Hold a worm against its wheel without play, while the wheel runs out by 0.1 mm. Origin: the wheel's axis at the housing's underside.

- Worm: along y at x = −31.5, z = 17.5, tip Ø9.45. Two 685 bearings (5 × 11 × 5) at y = 15 to 20 and −21 to −16, closed by an M12 × 1 nut. Worm and near bearing enter from −y.
- Wheel: pitch radius 27, tip radius 27.3, 6 mm wide, centred on z = 17.5. From z = 24 up, the rotor that carries it has radius 27.5.
- A Ø3 spring pushes toward +x at y = 24.5, z = 17.5, with 5 N. It spans x = −46.1 to −37.9. A loose Ø2 × 8 lift pin inside it has 0.2 mm of room, and stops the worm from backing out of mesh.
- Housing, open below: recess x −49.5 to −23.5, y ±43.5, up to z = 7; above it a bay x −44.4 to −19.7, y −40 to 31.5, up to z = 27. M2.5 screws come down at x = −47.2, y = 0 and ±41; Ø2.5 pins at y = ±30. Nothing may reach z = 0.

Tooth load: 74 N along y, 27 N outward. Thrust must not change the mesh. 200 a year.

A pivot with its own play would spoil the mesh, so the whole carrier is milled from one piece of 6061-T6 and bends at a thin web. A foot is screwed and pinned in the recess, 0.2 mm above the housing's underside. A pillar rises from it, and a beam with both bearings hangs on the web.

The web is 0.8 mm thick at x = −27, y = −30. That is on the wheel's pitch tangent, so thrust runs straight through it and neither opens nor closes the mesh. The worm's passage leaves it as two strips of about 4 mm: 74 N / 6.7 mm² = 11 MPa. Bending asks more: a swing of 0.2 mm at the spring turns the web by 3.7 mrad, which adds about 55 MPa. The 66 MPa together stay below the 97 MPa fatigue strength of 6061-T6.

From web to spring is 54.5 mm, to the mesh 30 mm, which turns 5 N into 9 N at the teeth. That keeps out play only up to 9 × 74 / 27 = 25 N along y. Under the full 27 N outward the beam lies back on the lift pin, 0.11 mm out at the mesh: the teeth still overlap by 0.41 mm and cannot skip, but have about 0.08 mm of play. So at full load the need is missed, and the spring must push with 16 N: 16 × 54.5 / 30 = 29 N at the teeth. Wound from 0.45 mm wire, a Ø3 spring still clears the pin. At a friction of 0.1 it drags on the worm with 29 / sin 20° × 0.1 × 4.5 = 38 N mm even without load, so the motor's current limit must be raised to suit. Both Ø11 seats are bored in line from the front, through a Ø12.5 passage; a lip stops the far bearing. A gullet opens the beam toward the wheel. The foot is cut away under the beam, which swings free.

The part in build123d (millimetres):

```python
"""Worm carrier."""

from build123d import *

SUNK = 0.2  # the carrier's foot stays this far above the housing's underside
REAM_STOCK, REAM_SHORT = 0.1, 0.5  # a blind reamed hole is drilled this much smaller and deeper
DOWEL_PRESS = 0.02
LOCATOR_D, LOCATOR_L, LOCATOR_OUT = 2.5, 6, 2.5  # pins that put the carrier in line with the housing
LOCATOR_SEAT = LOCATOR_L - LOCATOR_OUT
WORM_SIDE = 50.5
UNIT_X = -47.2
UNIT_SCREWS = [(UNIT_X, y) for y in (-41, 0, 41)]
UNIT_PINS = [(UNIT_X, y) for y in (-30, 30)]
MESH_SCREW_Y, MESH_SCREW_L, MESH_SCREW_SUNK = 24.5, 4, 0.4
RECESS_X, RECESS_Y, RECESS_H, RECESS_R = (-49.5, -23.5), (-43.5, 43.5), 7, 2.2
MODULE = 0.3
TEETH = 180
WORM_PD = 9
WHEEL_PD = MODULE * TEETH
WORM_X, WORM_Z = -(WHEEL_PD + WORM_PD) / 2, 17.5
SMALL_OD = 11
SMALL_W = 5
FAR_SEAT = 15
NEAR_SEAT = 16
WORM_NUT_D = 12
BASE_PLAY, RAIL_X, RAIL_R = 0.1, -41, 5.5
CARRIER_X, CARRIER_Y = (RECESS_X[0] + BASE_PLAY, RECESS_X[1] - BASE_PLAY), (RECESS_Y[0] + BASE_PLAY, RECESS_Y[1] - BASE_PLAY)
BEAM_X, BEAM_END, BEAM_H, PILLAR_X, PILLAR_FRONT, PILLAR_R = -39.5, 28, 17, -42, -38.5, 2
HINGE_X, HINGE_Y, WEB_T, NOTCH_W = -WHEEL_PD / 2, -30, 0.8, 6  # on the pitch tangent, so that the worm's thrust neither opens nor closes the mesh
PILLAR_BACK, BEAM_FRONT = HINGE_Y - NOTCH_W / 2, HINGE_Y + NOTCH_W / 2
GULLET_X, GULLET_R, LIP_D, PASSAGE_D, CARRIER_TAP = WORM_X + 3.3, 3, 9, 12.5, -BEAM_FRONT - NEAR_SEAT - SMALL_W
SEAT_D = 3.3
LIFT_PIN_L = 8
LIFT_GAP = 0.2
SPRING_X, SPRING_L = -WORM_SIDE + MESH_SCREW_SUNK + MESH_SCREW_L, LIFT_PIN_L + LIFT_GAP
SEAT = SPRING_X + SPRING_L - BEAM_X


def rectangle(xs, ys, r):
    """The corners (x, y, radius) of a rectangle."""
    return [(xs[0], ys[0], r), (xs[1], ys[0], r), (xs[1], ys[1], r), (xs[0], ys[1], r)]


def about(middle, size):
    return middle - size / 2, middle + size / 2


def outline(corners, plane=Plane.XY):
    """A sketch through corners (x, y, radius), listed anticlockwise."""
    with BuildSketch(plane) as sketch:
        Polygon(*[c[:2] for c in corners], align=None)
        for x, y, r in corners:
            if r:
                fillet(sketch.vertices().sort_by_distance((x, y, 0))[0], r)
    return sketch.sketch


def facing(normal, *points):
    """Places on a face that looks along normal."""
    return Locations(*[Plane(origin=p, z_dir=normal).location for p in points])


def reamed(d, depth):
    """A blind reamed hole."""
    CounterBoreHole((round(d, 1) - REAM_STOCK) / 2, d / 2, depth, depth + REAM_SHORT)


LEFT = (-1, 0, 0)
FRONT = (0, -1, 0)
BEAM_Z = about(WORM_Z, BEAM_H)
CARRIER_OUTLINE = rectangle(CARRIER_X, CARRIER_Y, RECESS_R)
PILLAR_OUTLINE = [(PILLAR_X, PILLAR_FRONT, PILLAR_R), (CARRIER_X[1], PILLAR_FRONT, PILLAR_R), (CARRIER_X[1], PILLAR_BACK, 0), (PILLAR_X, PILLAR_BACK, 0)]
UNDERCUT = rectangle((RAIL_X, CARRIER_X[1] + 2 * RAIL_R), (PILLAR_BACK, CARRIER_Y[1] + 2 * RAIL_R), RAIL_R)
GULLET = rectangle((GULLET_X, CARRIER_X[1] + 2 * GULLET_R), (-NEAR_SEAT, FAR_SEAT), GULLET_R)
NOTCHES = [((HINGE_X + side * (WEB_T + NOTCH_W) / 2, HINGE_Y), (HINGE_X + side * (HINGE_X - PILLAR_X), HINGE_Y)) for side in (-1, 1)]

with BuildPart() as carrier:
    # The foot is a rail along the housing's wall, and a pad under the pillar
    extrude(outline(CARRIER_OUTLINE, Plane.XY.offset(SUNK)), RECESS_H - SUNK)
    extrude(outline(UNDERCUT), RECESS_H, mode=Mode.SUBTRACT)
    extrude(outline(PILLAR_OUTLINE, Plane.XY.offset(RECESS_H)), BEAM_Z[1] - RECESS_H)
    # Two notches leave the web; the gullet opens the beam's bore toward the wheel
    with BuildSketch(Plane.XY.offset(BEAM_Z[0])):
        add(outline(rectangle((BEAM_X, CARRIER_X[1]), (PILLAR_BACK, BEAM_END), 0)))
        for end, mouth in NOTCHES:
            SlotCenterPoint(mouth, end, NOTCH_W, mode=Mode.SUBTRACT)
        add(outline(GULLET), mode=Mode.SUBTRACT)
    extrude(amount=BEAM_H)
    # Both bearing seats and the nut's thread lie behind a passage through pillar and web
    with facing(FRONT, (WORM_X, PILLAR_FRONT, WORM_Z)):
        CounterBoreHole(LIP_D / 2, SMALL_OD / 2, FAR_SEAT + SMALL_W - PILLAR_FRONT)
        CounterBoreHole(WORM_NUT_D / 2, PASSAGE_D / 2, BEAM_FRONT - PILLAR_FRONT, BEAM_FRONT - PILLAR_FRONT + CARRIER_TAP)
    with facing(LEFT, (BEAM_X, MESH_SCREW_Y, WORM_Z)):
        Hole(SEAT_D / 2, SEAT)
    with Locations(*UNIT_SCREWS):
        Hole(2.5 / 2)
    with Locations(*[(x, y, RECESS_H) for x, y in UNIT_PINS]):
        reamed(LOCATOR_D - DOWEL_PRESS, LOCATOR_SEAT)

result = carrier.part
```
